- Lets trapped air out of a pool valve. The owner loosens it by hand, with the pump off, and it should vent before it comes out.
- Housing: a boss with a G1/4 thread, 8.5 mm deep. A lip stands 1.2 mm above its face, 16.8 mm inside and 19 mm outside.
- Seal: an O-ring 13 × 1.5 on the boss's face, inside that lip.
- Pressure 3.5 bar, chlorinated water.
- The shop cannot mould threads.
- 20,000 a year.

Fingers must both seal and open it, so the head is a wing, 4 mm thick and about 24 mm wide. A 14 mm hexagon below it takes a spanner if the plug sticks.

The collar is 18 mm across and lands on the boss's lip. That fixes the O-ring's room at 1.2 mm, a squeeze of 20% however hard the owner turns.

A slot 1.5 mm wide runs along the thread and starts one pitch below the boss's face. After a turn or so air escapes along it, with most of the thread still engaged.

The plug is moulded in PP with 30% glass, in halves that part along the wing. Their seam would cross the sealing face, so shank and collar underside carry 0.3 mm of stock and are turned; then the thread is cut. A 6.5 mm core from the inner end evens out the walls.

CAD program (OpenSCAD, mm):

```openscad
// Bleed plug. With stock: as moulded, before its shank and the collar's sealing face are turned.

$fn = 96;
eps = 0.01;

G14 = 13.16;
G14_PITCH = 1.337;
COLLAR_D = 18;
COLLAR_H = 3.5;
HEX_AF = 14;
HEX_H = 3;
GLAND_H = 1.2;
WING_T = 4;
WING = [[5, 5.5], [14, 13], [6.5, 20.5]];
WING_SIDE_R = 4;
WING_TOP_R = 2;
WING_EDGE_R = 0.8;
PLUG_L = 8.5;
PLUG_BORE = 6.5;
VENT = 1.5;

stock = 0;

top = COLLAR_H + HEX_H;
shank = G14 / 2 + stock;

// A solid of revolution about z through corners [r, z].
module turned(corners) {
    rotate_extrude() polygon(corners);
}

// A round along z that narrows by taper degrees a side.
module rod(d, length, taper = 0) {
    cylinder(h = length, r1 = d / 2, r2 = d / 2 - length * tan(taper));
}

// The centre of a fillet of radius r at corner p, between its neighbours a and b.
function fillet_centre(a, p, b, r) =
    let (u = (a - p) / norm(a - p), v = (b - p) / norm(b - p))
    p + (u + v) * r / abs(cross(u, v));

// A disc along y, as thick as the wing, with rounded rims.
module wing_corner(r) {
    rotate([90, 0, 0])
        rotate_extrude()
            intersection() {
                hull()
                    for (x = [WING_EDGE_R - r, r - WING_EDGE_R], y = [-1, 1])
                        translate([x, y * (WING_T / 2 - WING_EDGE_R)])
                            circle(r = WING_EDGE_R);
                translate([0, -WING_T / 2]) square([r, WING_T]);
            }
}

module hexagon() {
    intersection() {
        translate([0, 0, COLLAR_H - 1])
            cylinder(h = top, d = HEX_AF / cos(30), $fn = 6);
        turned([
            [0, 0], [COLLAR_D / 2, 0], [COLLAR_D / 2, top - 1],
            [HEX_AF / 2 - 0.5, top], [0, top + 0.3]
        ]);
    }
}

module body() {
    turned([
        [0, COLLAR_H + 0.5], [COLLAR_D / 2, COLLAR_H],
        [COLLAR_D / 2, GLAND_H - stock], [shank, GLAND_H - 1.5 * stock],
        [shank, 1 + stock - PLUG_L], [G14 / 2 - 1, -PLUG_L], [0, -PLUG_L]
    ]);
}

// The foot of the wing is buried in the hexagon
module wing() {
    outline = concat(
        [[-WING[0].x, WING[0].y]],
        WING,
        [[-WING[2].x, WING[2].y]]
    );
    radii = [WING_EDGE_R, WING_SIDE_R, WING_TOP_R];

    hull()
        for (i = [0 : 2], side = [0, 1]) {
            c = fillet_centre(outline[i], outline[i + 1], outline[i + 2], radii[i]);
            mirror([side, 0, 0])
                translate([c.x, 0, c.y])
                    wing_corner(radii[i]);
        }
}

module core() {
    translate([0, 0, -PLUG_L - eps])
        rod(PLUG_BORE, PLUG_L + COLLAR_H + eps, 1);
}

module slot() {
    translate([-VENT / 2, G14 / 2 - VENT, -G14_PITCH - PLUG_L])
        cube([VENT, 2 * VENT, PLUG_L]);
}

difference() {
    union() {
        hexagon();
        body();
        wing();
    }
    // The core, and a slot along the thread that lets air out after one turn
    core();
    slot();
}
```
